- Needed: 1,500 a year, for a planetary gearbox. It supports the free ends of three planet pins and the rear of the carrier. Heights are from the carrier's face, away from it.
- Pins: 8.02 mm, at radius 20.25, 120° apart, standing 4.7 mm out of that face.
- Carrier webs: M5 threads on a 44 circle, midway between the pins. Button-head screws, 2.75 high, at 5 N·m.
- Tail bearing 30 x 42 x 7, from 6.5 to 13.5; its inner ring is 33.9 mm outside.
- The input hub, 22 mm across, turns through the middle.
- Room: 62 mm bore, with a wall at 7.8 outside the bearing.
- Peak 1,556 N tangential at each pin; 610 N at the bearing.
- 600 rpm, in grease.

The pins need their second support exactly opposite the first, so the three bores are fine bored in one setting, true to the ground bearing journal. C45 is strong enough: 1,556 N on about 8 × 3.9 mm of seat is 50 MPa. It is turned from bar.

The disc is 60 mm across and 6 thick. Each pin bore is 5 mm deep with a 5 mm vent, so the pin can't wander out. Screw heads sit in recesses 3 deep, with 3 mm of metal under them, and stay flush.

The journal is 30.01 mm with a 25 mm bore, which clears the hub by 1.5 a side. A 32 mm step, 0.5 high, touches only the bearing's inner ring. The screws grip by friction up to about 33 N·m on a degreased face. At peak the pins push the cheek round with 3 × 1,556 N × 20.25 mm = 94.5 N·m, so the screws alone fall about 62 N·m short: the cheek would creep, and the pins would bend and tilt the planets. Three hardened dowels, 3 x 12, therefore lock it, one into each web on a 52 circle, 18° round from the screw. They carry 1,212 N each even without the screws' grip: 171 MPa of shear in the dowel, and 67 MPa on 3 × 6 mm of seat. Their holes are reamed through the cheek and 7 mm into the carrier together, before the planets go in, with plain 8 mm pins in the pin bores to line the two up. Cheek and carrier are then marked as a pair, with a line across both rims because the cheek fits on three ways round, and at assembly the dowels are set flush in retaining compound. The carrier's designer is asked for these three holes in the webs, where they leave 1.9 mm of metal beside the planets' windows.

The model, in FreeCAD:

```python
"""Carrier cheek. The face against the carrier is at z = 6; the brief's heights run down from there, and the journal ends at z = -7.5."""

import math
import FreeCAD as App
import Part
from FreeCAD import Vector

EDGE = 0.3  # broken edges
REAR_H = 65
RING_H = 35
BEARING_GRIP = 0.01  # on the diameter: makes the journal about k5
M5, M6 = 5, 6
CLEARANCE = {M5: 5.5, M6: 6.6}
RECESS_D = 10  # for the screw heads
MODULE = 0.9
SUN_TEETH, PLANET_TEETH, PLANETS = 18, 27, 3
ORBIT_R = MODULE * (SUN_TEETH + PLANET_TEETH) / 2
PLANET_W, PLANET_FLOAT = 20, 0.3
PIN_HOLE_D = 8
PIN_VENT_D = 5
CHEEK_SEAT = 5
WASHER_T = 1
TAIL_BEARING = dict(bore=30, d=42, w=7, corner=0.3, ball=3.5, balls=18, seal=40)
RELIEF_W, RELIEF_DEPTH = 1.5, 0.25  # run-out for the grinding wheel
CARRIER_D = 60
CARRIER_BORE = 25
WINDOW_H = PLANET_W + 2 * WASHER_T + PLANET_FLOAT
CHEEK_T = 6
CHEEK_PCD = 44
CHEEK_GRIP = 3
WEB_ANGLE = 180 / PLANETS
DOWEL_D, DOWEL_PCD, DOWEL_TURN = 3, 52, 18  # reamed together with the carrier; the turn is in degrees from the screws
TAIL_ABUTMENT_D, TAIL_ABUTMENT_H = 32, 0.5
RING_Z = REAR_H
PLANET_Z = RING_Z + (RING_H - PLANET_W) / 2
CARRIER_Z = PLANET_Z - (WINDOW_H - PLANET_W) / 2
CHEEK_Z = CARRIER_Z - CHEEK_T
TAIL_BEARING_Z = CHEEK_Z - TAIL_ABUTMENT_H - TAIL_BEARING["w"]


def polar(radius, degrees):
    return radius * math.cos(math.radians(degrees)), radius * math.sin(math.radians(degrees))


def circle_of(count, diameter, start=0):
    """Evenly spaced points on a pitch circle."""
    return [polar(diameter / 2, start + k * 360 / count) for k in range(count)]


PIN_HOLES = circle_of(PLANETS, 2 * ORBIT_R)
CHEEK_HOLES = circle_of(PLANETS, CHEEK_PCD, WEB_ANGLE)
DOWEL_HOLES = circle_of(PLANETS, DOWEL_PCD, WEB_ANGLE + DOWEL_TURN)


def chamfered(corners):
    """The points (diameter, z) of a turned outline; a third number chamfers that square corner."""
    points = []
    for k, (d, z, *size) in enumerate(corners):
        if not size:
            points.append((d, z))
            continue
        for other in (corners[k - 1], corners[(k + 1) % len(corners)]):
            share = size[0] / math.hypot((other[0] - d) / 2, other[1] - z)
            points.append((d + (other[0] - d) * share, z + (other[1] - z) * share))
    return points


def half_section(*corners):
    """The face that a turned piece is revolved from."""
    points = [Vector(d / 2, 0, z) for d, z in chamfered(corners)]
    return Part.Face(Part.makePolygon(points + points[:1]))


def relief(d, z):
    """The corners of a grinding relief at a journal's shoulder, going up from z."""
    return [(d - 2 * RELIEF_DEPTH, z), (d - 2 * RELIEF_DEPTH, z + RELIEF_W), (d, z + RELIEF_W)]


def relief_under(d, z):
    """The same under a shoulder, going up to z."""
    return [(across, z - h) for across, h in reversed(relief(d, 0))]


journal_d, end_z = TAIL_BEARING["bore"] + BEARING_GRIP, TAIL_BEARING_Z - CHEEK_Z
cheek = half_section(
    (CARRIER_BORE, end_z, EDGE), (journal_d, end_z, EDGE), *relief_under(journal_d, -TAIL_ABUTMENT_H), (TAIL_ABUTMENT_D, -TAIL_ABUTMENT_H),
    (TAIL_ABUTMENT_D, 0), (CARRIER_D, 0, EDGE), (CARRIER_D, CHEEK_T, EDGE), (CARRIER_BORE, CHEEK_T, EDGE)
).revolve(Vector(0, 0, 0), Vector(0, 0, 1), 360)

holes = []
for x, y in PIN_HOLES:
    holes.append(Part.makeCylinder(PIN_HOLE_D / 2, CHEEK_SEAT, Vector(x, y, CHEEK_T - CHEEK_SEAT)))
    holes.append(Part.makeCone(PIN_HOLE_D / 2, PIN_HOLE_D / 2 + EDGE, EDGE, Vector(x, y, CHEEK_T - EDGE)))
    holes.append(Part.makeCylinder(PIN_VENT_D / 2, CHEEK_T, Vector(x, y, 0)))
for x, y in CHEEK_HOLES:
    holes.append(Part.makeCylinder(CLEARANCE[M5] / 2, CHEEK_T, Vector(x, y, 0)))
    holes.append(Part.makeCylinder(RECESS_D / 2, CHEEK_T - CHEEK_GRIP, Vector(x, y, 0)))
for x, y in DOWEL_HOLES:
    holes.append(Part.makeCylinder(DOWEL_D / 2, CHEEK_T, Vector(x, y, 0)))

for hole in holes:
    cheek = cheek.cut(hole)

result = cheek.removeSplitter()
Part.show(result)
```
